Riders of up to 125 kg sit on this cushion for up to an hour at a time, pedalling upright on a home exercise bike.

Datum: a point on the centre line of the stiff plastic pan that carries it, at the pan's lower edge.

- Pan: flat-topped and 10 mm high. It runs from 104 mm behind the datum to 204 mm ahead, is about 266 mm wide near the datum, and narrows to 40 mm at the nose. On the bike it stands 8° nose up, but its sides are upright there, so its top lies 1.4 mm ahead of its lower edge. The cushion must hide its edge.
- Load: 1,230 N, mostly on the sit bones, with constant small movement.
- The middle must relieve pressure on soft tissue.
- Thighs pass the nose: no wider than 100 mm from 145 mm ahead of the datum.
- Sweat must not soak in; it is wiped clean.
- 30,000 a year.

A sewn cover over loose foam has seams that chafe and let sweat in. I mould the cushion in integral-skin polyurethane foam instead. Packed to 300 kg/m3, it forms its own closed skin against the mould, and no cover is needed.

In plan it is about 347 mm long and 304 mm wide. It overhangs the pan by some 20 mm at the tail, the nose and the widest place, and reaches down over its edge. From 145 mm ahead of the datum the nose is about 84 mm wide or less, so the thighs pass it.

The sides rise almost straight and then round over toward a height of 73 mm at the datum, with no edge under the thighs. A groove along the middle, wide at the tail and narrow toward the nose, is there to take the pressure off the soft tissue. Its floor leaves 43 mm of foam above the pan at the datum, and 34 mm at the groove's front end.

The top and the groove slope 8° nose down against the pan, so that the rider sits on a level top. A top parallel to the pan would climb 8° toward the nose on the bike, 14 mm in every 100 mm, and the foam beyond the groove, which ends 74 mm ahead of the datum, would press where it should not. The slope grows from nothing at the cushion's lower edge to 8° at the top, so the lower edge stays on the pan's and hides it all round.

The underside has a recess in the pan's shape, which locates the cushion for gluing.

The part in FreeCAD (millimetres):

```python
"""Cushion."""

import FreeCAD as App
import Part
from FreeCAD import Vector
from math import atan2, cos, radians, sin, tan

Z = Vector(0, 0, 1)


def both(half):
    """An outline from its -y half."""
    return [*half, *((x, -y, r) for x, y, r in reversed(half) if y)]


SADDLE_TILT = 8
SADDLE_PLAN = [(-122, 0), (-106, -70), (-60, -130), (10, -152), (64, -124), (102, -70), (145, -42), (194, -31), (219, -18), (225, 0)]
SADDLE_LEVELS = [(0, 1, 1), (22, 0.995, 0.99), (42, 0.975, 0.95), (56, 0.94, 0.87), (65, 0.88, 0.73), (70, 0.8, 0.52), (72, 0.7, 0.25)]  # height, length, width
PAN = both([(-104, -80, 70), (0, -150, 70), (72, -92, 60), (108, -37, 90), (204, -20, 16)])


def corners_of(corners):
    """Each corner (x, y, radius) with the ways in and out and its turn. A radius that has no room is made smaller."""
    points = [Vector(x, y, 0) for x, y, _ in corners]
    sides = [q - p for p, q in zip(points, points[1:] + points[:1])]
    turns = [atan2(sides[k - 1].cross(s).z, sides[k - 1].dot(s)) for k, s in enumerate(sides)]
    legs = [c[2] * abs(tan(t / 2)) for c, t in zip(corners, turns)]
    room = [min(1, 0.96 * s.Length / max(a + b, 1e-9)) for s, a, b in zip(sides, legs, legs[1:] + legs[:1])]
    ways = [Vector(s).normalize() for s in sides]
    return [(p, corners[k][2] * min(room[k - 1], room[k]), ways[k - 1], ways[k], turns[k]) for k, p in enumerate(points)]


def rounded(corners, inset=0):
    """A wire round corners that run anticlockwise, moved inward by inset."""
    arcs = []
    for p, r, a, b, turn in corners_of(corners):
        p = p + Z.cross(a + b) * (inset / (1 + a.dot(b)))
        r = max(r - inset * (1 if turn > 0 else -1), 0.4)
        leg = r * abs(tan(turn / 2))
        arcs.append((p - a * leg, p + (b - a).normalize() * (r * (1 / cos(turn / 2) - 1)), p + b * leg))
    edges = []
    for arc, then in zip(arcs, arcs[1:] + arcs[:1]):
        edges += [Part.Arc(*arc).toShape(), Part.LineSegment(arc[2], then[0]).toShape()]
    return Part.Wire(edges)


def hull(levels):
    """A loft up through levels (place, corners, inset)."""
    return Part.makeLoft([rounded(corners, inset).translated(at) for at, corners, inset in levels], True, True)


tilt = radians(SADDLE_TILT)
PAN_LEVELS = [(Vector(0, 0, 0), PAN, 0), (Vector(10 * sin(tilt), 0, 10 * cos(tilt)), PAN, 0.4)]


def drop(tail, nose, w):
    return [(tail, -w, 0.9 * w), (nose, -3.5, 3), (nose, 3.5, 3), (tail, w, 0.9 * w)]


def nose_down(shape, share=1):
    """A shape turned about the datum by a share of the pan's tilt, so that the top is level on the bike."""
    return shape.rotated(Vector(0, 0, 0), Vector(0, 1, 0), share * SADDLE_TILT)


plan = [*SADDLE_PLAN, *((x, -y) for x, y in SADDLE_PLAN[-2:0:-1])]
sections = []
for z, long, wide in SADDLE_LEVELS:
    curve = Part.BSplineCurve()
    curve.interpolate(
        Points=[Vector(30 + (x - 30) * long, y * wide, z) for x, y in plan],
        PeriodicFlag=True,
        Parameters=[float(k) for k in range(len(plan) + 1)],
    )
    sections.append(nose_down(Part.Wire([curve.toShape()]), z / SADDLE_LEVELS[-1][0]))  # the lower edge stays on the pan's

body = Part.makeLoft(sections, True, False, False, 8)
groove = nose_down(hull([(Vector(0, 0, 52), drop(-72, 56, 13), 0), (Vector(0, 0, 76), drop(-110, 66, 50), 0)]))

result = body.cut(hull(PAN_LEVELS)).cut(groove)
Part.show(result)
```
